Needed 400 times a year, this part closes the top of a glue valve: it clamps a 5 mm yoke plate to the body, keeps a shaft seal in place, seats the closing spring and stops the needle's stroke. From the yoke's top face as datum, the yoke has a 12.2 mm hole, the body an M12 x 1 thread from 5 to 17 mm down and an 11 mm bore on to 20 mm, where the 9 mm seal lies flush. A 3.96 mm needle passes through; its 12 mm coupling has its underside 7 mm above the datum when shut and must stop after 4 mm, with up to 190 N, while the spring, 6.3 mm across, needs 23 mm of length below the coupling when shut, and four 6.35 mm posts on a 24 mm square already stand round the place.

The posts leave little room to swing a spanner, so the gland has an 8 mm hexagon socket and is tightened with a straight key from above. It is turned from 303 stainless bar, and the socket is broached.

- **Head.** It is 15 mm wide, to bear on the yoke round the 12.2 mm hole, and 3 mm high, which stops the coupling after 4 mm. The coupling lands outside the socket on about 58 mm², so 190 N gives 3.3 MPa.
- **Spring pocket.** It is 6.8 mm wide and its floor is 16 mm below the yoke's top, which gives the spring its 23 mm.
- **Thread and nose.** 10 mm of thread engage in the body. Below it a 10.5 mm nose passes the 11 mm bore and ends 0.1 mm above the seal, so it keeps the seal in without crushing it. Round the pocket the nose's wall is 1.85 mm.
- **Needle hole.** At 4.1 mm it stays clear of the needle.

The part in build123d (millimetres):

```python
"""Gland."""

from build123d import *

CUT = Mode.SUBTRACT
UP = (0, 0, 1)
RIGHT = (1, 0, 0)
BACK = (0, 1, 0)
KEY_DEPTH = 2.5
GLAND_D, GLAND_DEPTH, GLAND_FLOOR, GLAND_NOSE, GLAND_KEY = 12, 12, 15, 10.5, 8  # M12 x 1
GLAND_HEAD, GLAND_H = 15, 3
NEEDLE_BORE = 4
NEEDLE_STROKE = 4
YOKE_T = 5
SPRING_L = 23
SPRING_POCKET, SPRING_SEAT = 6.8, GLAND_H + NEEDLE_STROKE - SPRING_L
GLAND_THREAD = (-YOKE_T - GLAND_DEPTH + 2, -2)
GLAND_END = -YOKE_T - GLAND_FLOOR + 0.1


def facing(at, way):
    """A place whose z points along way."""
    return Location(Plane(at, BACK if abs(tuple(way)[0]) > 0.9 else RIGHT, way))


def rod(points, way, d, length, mode=Mode.ADD):
    with Locations(*[facing(p, way) for p in points]):
        Cylinder(d / 2, length, align=(Align.CENTER, Align.CENTER, Align.MIN), mode=mode)


def disc(d, z0, z1, mode=Mode.ADD):
    rod([(0, 0, z0)], UP, d, z1 - z0, mode)


def hex_rod(points, way, flats, length, mode=Mode.ADD, turn=0):
    with BuildSketch(*[Plane(facing(p, way)) for p in points]) as sketch:
        RegularPolygon(flats / 2, 6, major_radius=False, rotation=turn)
    extrude(sketch.sketch, length, mode=mode)


def hexagon(flats, z0, z1, mode=Mode.ADD):
    hex_rod([(0, 0, z0)], UP, flats, z1 - z0, mode)


def key_socket(flats, top):
    """For a hexagon key, with room for the broach's chips below."""
    disc(flats, top - KEY_DEPTH - 1, top, CUT)
    hexagon(flats, top - KEY_DEPTH, top, CUT)


with BuildPart() as gland:
    disc(GLAND_HEAD, 0, GLAND_H)
    disc(GLAND_NOSE, GLAND_END, 0)
    disc(GLAND_D, *GLAND_THREAD)
    chamfer(gland.edges().filter_by(GeomType.CIRCLE).group_by(SortBy.RADIUS)[1].sort_by(Axis.Z)[0], 0.5)
    disc(NEEDLE_BORE + 0.1, GLAND_END, GLAND_H, CUT)
    disc(SPRING_POCKET, SPRING_SEAT, GLAND_H, CUT)
    key_socket(GLAND_KEY, GLAND_H)

result = gland.part
```
